This loose jaw presses two conductors, each 5 to 12 mm across and possibly unequal, into a fixed seat whose grooves, 2.2 mm deep, lie 11.5 mm to each side of an M10 bolt. The seat measures 24 mm along the conductors and 42 mm across, and a post 6.5 mm along by 3.3 mm across stands 10 mm high at each of its corners. The bolt is tightened to 27 N m over a 20 mm washer, outdoors, and with two clamps on each product 60,000 jaws a year are needed.

Tightened to 27 N m, the bolt pulls with about 13.5 kN, and the jaw spans like a short beam between the two conductors. Half the force at 11.5 mm, less the washer's support at about 5 mm, gives about 44 N m at the bolt hole. The jaw is 12.5 mm thick there, which keeps the stress near 140 MPa. That is too much for common cast brass, so I choose aluminium bronze, investment cast and tinned.

Towards the outer edges the bending fades, so the back slopes off at 45 degrees to 5.5 mm and saves metal. The hole is a slot, 14 mm across the conductors by 11 mm, which lets the jaw rock a little when one conductor is thicker. Notches at the corners clear the seat's posts by half a millimetre and keep the jaw in line. Its grooves match a 12 mm conductor but are 2.2 mm deep, so a pair of 5 mm is still gripped, with 0.6 mm between the faces.

The jaw alone does not hold very unequal conductors. Beside one of 12 mm the jaw tilts only about 7 degrees before it jams on the posts and the bolt. That takes up a difference of 3 mm, but a 5 mm conductor needs about 17 degrees and lies loose. A longer slot alone would not help: the faces stand 7.6 mm apart at the thick conductor, and the jaw's outer edge, 32.5 mm away, would land on the seat with 6.6 mm still open in the other groove. So wherever the two differ by more than 1 mm, the thinner gets a split sleeve, which I ask of the clamp's designer: soft tinned copper, 24 mm long, bored to the thinner conductor and at most 1 mm slimmer outside than the thicker. For 5 mm beside 12 mm that makes a wall of 3 to 3.5 mm. A slit of 1 mm, turned towards the bolt, lets the sleeve close on its conductor. The last millimetre tilts the jaw only 2.5 degrees, and even on 5 and 6 mm its outer edge stays 0.2 mm clear of the seat.

The model of the jaw, in FreeCAD:

```python
"""Clamp keeper."""

import math

import FreeCAD as App
import Part
from FreeCAD import Vector

BOLT_HOLE = 11
DRAFT = 2
CLAMP_H, CLAMP_W, JAW_T, KEEPER_BACK = 24, 42, 5.5, 7
POST_W = 6.5
POST_T = 3.3
JAW_PLAY = 0.5
GROOVE_R, GROOVE_DEPTH, GROOVE_PITCH = 6, 2.2, 23
KEEPER_SLOT = 14  # lets the keeper rock a little on unequal conductors

UP = Vector(0, 0, 1)


def rounded_rectangle(length, width, radius, z):
    """Wire centred on the z axis, length along x."""
    x, y = length / 2, width / 2
    i, j = x - radius, y - radius
    return Part.Wire([
        Part.makeLine(Vector(-i, -y, z), Vector(i, -y, z)),
        Part.makeCircle(radius, Vector(i, -j, z), UP, 270, 360),
        Part.makeLine(Vector(x, -j, z), Vector(x, j, z)),
        Part.makeCircle(radius, Vector(i, j, z), UP, 0, 90),
        Part.makeLine(Vector(i, y, z), Vector(-i, y, z)),
        Part.makeCircle(radius, Vector(-i, j, z), UP, 90, 180),
        Part.makeLine(Vector(-x, j, z), Vector(-x, -j, z)),
        Part.makeCircle(radius, Vector(-i, -j, z), UP, 180, 270),
    ])


def slot(length, width, z):
    """Wire centred on the z axis, length along y."""
    r = width / 2
    j = length / 2 - r
    return Part.Wire([
        Part.makeLine(Vector(r, -j, z), Vector(r, j, z)),
        Part.makeCircle(r, Vector(0, j, z), UP, 0, 180),
        Part.makeLine(Vector(-r, j, z), Vector(-r, -j, z)),
        Part.makeCircle(r, Vector(0, -j, z), UP, 180, 360),
    ])


def jaw(back, eye):
    """Half of a parallel-groove clamp, its grooved face on z = 0."""
    top = JAW_T + back
    inset = top * math.tan(math.radians(DRAFT))
    half = Part.makeLoft([
        rounded_rectangle(CLAMP_H, CLAMP_W, 2, 0),
        rounded_rectangle(CLAMP_H - 2 * inset, CLAMP_W - 2 * inset, 2 - inset, top),
    ], True, True)
    cuts = [eye]
    for side in (-1, 1):
        if back:  # the back slopes off beyond the washer
            y = side * CLAMP_W / 2
            diamond = Part.makePolygon([
                Vector(-CLAMP_H, y + back, top),
                Vector(-CLAMP_H, y, top + back),
                Vector(-CLAMP_H, y - back, top),
                Vector(-CLAMP_H, y, top - back),
                Vector(-CLAMP_H, y + back, top),
            ])
            cuts.append(Part.Face(diamond).extrude(Vector(2 * CLAMP_H, 0, 0)))
        cuts.append(Part.makeCylinder(
            GROOVE_R, 2 * CLAMP_H,
            Vector(-CLAMP_H, side * GROOVE_PITCH / 2, GROOVE_DEPTH - GROOVE_R),
            Vector(1, 0, 0)))
    for tool in cuts:
        half = half.cut(tool)
    return half


height = JAW_T + KEEPER_BACK
flare = height * math.tan(math.radians(1))
eye = Part.makeLoft([
    slot(KEEPER_SLOT, BOLT_HOLE, 0),
    slot(KEEPER_SLOT + 2 * flare, BOLT_HOLE + 2 * flare, height),
], True, True)
keeper = jaw(KEEPER_BACK, eye)

flare = height * math.tan(math.radians(DRAFT))
post_w, post_t = 2 * (POST_W + JAW_PLAY), 2 * (POST_T + JAW_PLAY)
post = Part.makeLoft([
    rounded_rectangle(post_w, post_t, 1.5, 0),
    rounded_rectangle(post_w + 2 * flare, post_t + 2 * flare, 1.5 + flare, height),
], True, True)
for x in (-CLAMP_H / 2, CLAMP_H / 2):
    for y in (-CLAMP_W / 2, CLAMP_W / 2):
        keeper = keeper.cut(post.translated(Vector(x, y, 0)))

result = keeper.removeSplitter()
Part.show(result)
```
